A 264 g drone lands on its flat belly, and something soft must keep the screw heads off the floor.

- The belly is flat and reaches from x = -27 to 36 mm, and 28 mm to each side at x = -2, measured from the drone's centre. It narrows to a few millimetres at nose and tail.
- Screw heads, 3.5 mm across and 1.2 mm high, stand at (±14.14, 0), (0, ±14.14), (-24, 0), (-2, ±24.5) and (33, 0). A driver must reach them with the pad in place.
- Three cooling slots, 21 mm long across the drone and 3 mm wide, lie at x = -6, 0 and 6. Keep most of their area open.
- 5,000 a year, fitted by hand in seconds.

Self-adhesive foam sheet cushions the landing and sticks on without screws. A steel-rule die cuts outline and openings in one stroke.

The foam is 2 mm thick, so it stands 0.8 mm proud of the 1.2 mm heads. The pad follows the belly's cross shape and is notched at the front and side standoff screws; it ends ahead of the rear one. Triangular windows free the screws at x = ±14.14, and 4.4 mm holes free the two at the sides.

All three cooling slots are open for their full length, and the middle opening runs on into both side screw holes. Strips of foam 3 mm wide remain between the slots, and over 4 mm of foam beyond each side hole keeps the pad in one piece for handling.

The model, in CadQuery:

```python
"""Landing pad."""

import math
import cadquery as cq

PAD_T = 2
VTX_PITCH = 20  # video transmitters: M2 on a 20 mm square, here turned 45 degrees
QUARTERS = [(1, 0), (0, 1), (-1, 0), (0, -1)]
VTX_HOLES = [(a * VTX_PITCH / math.sqrt(2), b * VTX_PITCH / math.sqrt(2)) for a, b in QUARTERS]
VENT_W = 3
VENT_PITCH = 6
VENT_L = 21
LANDING_HALF = [(-21.2, 1, 1), (-25, 4.5, 1), (-13, 11, 25), (-6.5, 24, 1), (-2, 20.5, 2), (2.5, 24.5, 1), (11, 12, 25), (26, 4, 1), (24.5, 1, 1)]
LANDING_WINDOW = [(10.5, -7, 1), (20.5, 0, 2), (10.5, 7, 1)]
HEAD_ROOM = 4.4


def outline(corners):
    """A closed wire in the XY plane from its corners (x, y, radius)."""
    points = [cq.Vector(x, y) for x, y, _ in corners]
    sketch = cq.Workplane("XY")
    for i, (x, y, r) in enumerate(corners):
        corner = points[i]
        back = (points[i - 1] - corner).normalized()
        ahead = (points[(i + 1) % len(points)] - corner).normalized()
        half_angle = back.getAngle(ahead) / 2
        setback = r / math.tan(half_angle)
        start = corner + back * setback
        middle = corner + (back + ahead).normalized() * (r / math.sin(half_angle) - r)
        end = corner + ahead * setback
        sketch = sketch.lineTo(start.x, start.y) if i else sketch.moveTo(start.x, start.y)
        sketch = sketch.threePointArc((middle.x, middle.y), (end.x, end.y))
    return sketch.close()


def flipped(corners):
    return [(x, -y, r) for x, y, r in reversed(corners)]


def symmetric(half):
    return outline(half + flipped(half))


window = outline(LANDING_WINDOW).extrude(PAD_T)

pad = (
    symmetric(LANDING_HALF)
    .extrude(PAD_T)
    .rarray(2 * VENT_PITCH, 1, 2, 1)
    .slot2D(VENT_L, VENT_W, 90)
    .cutBlind(PAD_T)
    .pushPoints([(0, 0)])
    .slot2D(2 * VTX_HOLES[1][1] + VENT_W, VENT_W, 90)
    .cutBlind(PAD_T)
    .pushPoints(VTX_HOLES[1::2])
    .circle(HEAD_ROOM / 2)
    .cutBlind(PAD_T)
    .cut(window)
    .cut(window.rotate((0, 0, 0), (0, 0, 1), 180))
)

result = pad
```
